The back end of a small generator needs a support for its shaft bearing and a place for its rectifier. Positions are from the shaft's axis, seen from the front.

- Bearing: 16 mm outside and 5 mm wide, with an 18 × 1 mm flange that rests on the front face. It is fixed with retaining compound.
- Tie screws: three M3 on an 82 mm circle at 60, 180 and 300°, with nuts of 5.5 mm across flats on both faces.
- Rectifier: 28.5 mm square, one M4 screw through its centre, mounted flat on the rear face below the shaft.
- The bearing stands out behind the plate, followed by a shaft nut 11.6 mm over corners.
- The plate is in view and belongs to a white frame.
- 400 a year, without dedicated tooling.

Everything here lies in one plane, so a flat disc does the job. I laser cut it from 1.52 mm S355 sheet.

The bearing's flange squares it against the front face. Its seat is reamed to 16.03 mm, which leaves room for the compound, and is masked when the plate is powder coated white.

An 88 mm diameter leaves 1.4 mm outside the tie holes, which is thin but carries little. The ring has six 3.2 mm holes, three of them used.

The rectifier's 4.5 mm hole sits 26 mm below the axis. The module's upper edge is then 11.75 mm from the axis, clear of the 8 mm radius of the bearing. Its lower corners, 42.7 mm out, still lie on the plate, and its side passes the nearest tie nut by about 3 mm.

The part in FreeCAD (millimetres):

```python
"""Rear plate."""

import math

import FreeCAD as App
import Part
from FreeCAD import Vector

M4_CLEAR = 4.5
SHEET = 1.52
BEARING_D = 16
BONDED_SEAT_D = BEARING_D + 0.03  # room for retaining compound
REAR_PLATE_D = 88
TIE_PCD = 82
TIE_HOLES = 6
TIE_HOLE_D = 3.2
BRIDGE_DROP = 26

plate = Part.makeCylinder(REAR_PLATE_D / 2, SHEET)
holes = [Part.makeCylinder(BONDED_SEAT_D / 2, SHEET)]  # seat for an F688 bearing
for i in range(TIE_HOLES):
    angle = 2 * math.pi * i / TIE_HOLES
    position = Vector(TIE_PCD / 2 * math.cos(angle), TIE_PCD / 2 * math.sin(angle), 0)
    holes.append(Part.makeCylinder(TIE_HOLE_D / 2, SHEET, position))
holes.append(Part.makeCylinder(M4_CLEAR / 2, SHEET, Vector(0, -BRIDGE_DROP, 0)))

result = plate.cut(holes)
Part.show(result)
```
